A 400 W propane chiller needs a fixed restriction between its drier, at about 20 bar, and its evaporator, and pressures must even out through it after each stop. From the drier's mouth, which faces forwards, the evaporator's inlet fitting lies 42 mm to the right, 28 forwards and 155 up, and faces the rear; both have sockets 2.1 mm wide and at least 7 deep. The compressor fills the space between them, but above the fitting there is room about 42 mm wide, 48 deep and 46 high, starting 172 mm above the drier's mouth. Both ends are fixed to different pieces of the frame, so the part must give a little when it is fitted, and 2,000 are made a year.

A long thin tube makes the pressure drop with no moving piece, and lets the pressures even out after a stop. I take drawn copper, 2 mm outside with a 0.55 mm wall, which leaves a 0.9 mm bore. The length of 1.63 m is an estimate for 400 W, to be trimmed on a first sample.

The sockets are less than 0.2 m apart, so most of the length has to be wound up. A coil of 10.5 turns at 20 mm radius takes 10.5 x 2 x 3.14 x 20 = 1,320 mm of it. At a pitch of 2.5 mm the turns stay 0.5 mm apart, and the coil is 42 mm across and about 28 long, so it fits the room above the fitting.

From the drier the tube runs forwards and rises beside the compressor. The last half turn brings it to the rear, from where it drops and enters the fitting. The soft tube is bent and coiled on a CNC bender, and gives enough to be eased into both sockets, 7 mm deep, for brazing.

The model, in build123d:

```python
"""Capillary. The drier's mouth is at (-97, 54, 90.5); x points right, y to the rear and z up."""

from build123d import *

RIGHT = (1, 0, 0)
FRONT = (0, -1, 0)
CUT = Mode.SUBTRACT
TANK_Y = -92
TANK_Z = 56
TANK_H = 194
RIM = (206, 164)
COIL_TUBE = (8, 0.9)
CAPILLARY_TUBE = (2, 0.55)
SOCKET = 7
COIL_X, COIL_Y, COIL_TOP = (-55, -28), (-46, 5), TANK_Z + TANK_H - COIL_TUBE[0] / 2  # the evaporator's two legs, inlet first; the fitting sits on the inlet's rear end
FIN_Z = 203
TUBE_PITCH = 25
TUBE_COUNT = 10
TUBE_Z = [FIN_Z + TUBE_PITCH * (k - (TUBE_COUNT - 1) / 2) for k in range(TUBE_COUNT)]
DRIER_X, DRIER_Y, DRIER_L = -97, 114, 60
BULKHEAD_Y = TANK_Y + RIM[1] / 2 + 3


def tube(path, d, wall):
    with BuildPart() as piece:
        with BuildSketch(Plane(path @ 0, z_dir=path % 0)):
            Circle(d / 2)
            Circle(d / 2 - wall, mode=CUT)
        sweep(path=path, is_frenet=True)
    return piece.part


DISTRIBUTOR_ROOF = 14
CAPILLARY_R = 20
CAPILLARY_PITCH = 2.5
CAPILLARY_TURNS = 10.5
CAPILLARY_Z = 285
CAPILLARY_X, CAPILLARY_Y = COIL_X[0] - CAPILLARY_PITCH * CAPILLARY_TURNS, BULKHEAD_Y + 9


def capillary_path():
    x, y, z, rear = CAPILLARY_X, CAPILLARY_Y, CAPILLARY_Z, CAPILLARY_Y + 2 * CAPILLARY_R
    with BuildLine() as line:
        FilletPolyline((DRIER_X, DRIER_Y - DRIER_L + SOCKET, TUBE_Z[0]), (DRIER_X, rear - 5, TUBE_Z[0]), (x, y, TUBE_Z[0]), (x, y, z), radius=10)
        add(Edge.make_helix(CAPILLARY_PITCH, COIL_X[0] - x, CAPILLARY_R, lefthand=True).moved(Plane((x, y + CAPILLARY_R, z), x_dir=FRONT, z_dir=RIGHT).location))
        FilletPolyline((COIL_X[0], rear, z), (COIL_X[0], rear, COIL_TOP), (COIL_X[0], COIL_Y[1] + DISTRIBUTOR_ROOF, COIL_TOP), radius=10)
    return line.wire()


result = tube(capillary_path(), *CAPILLARY_TUBE)
```
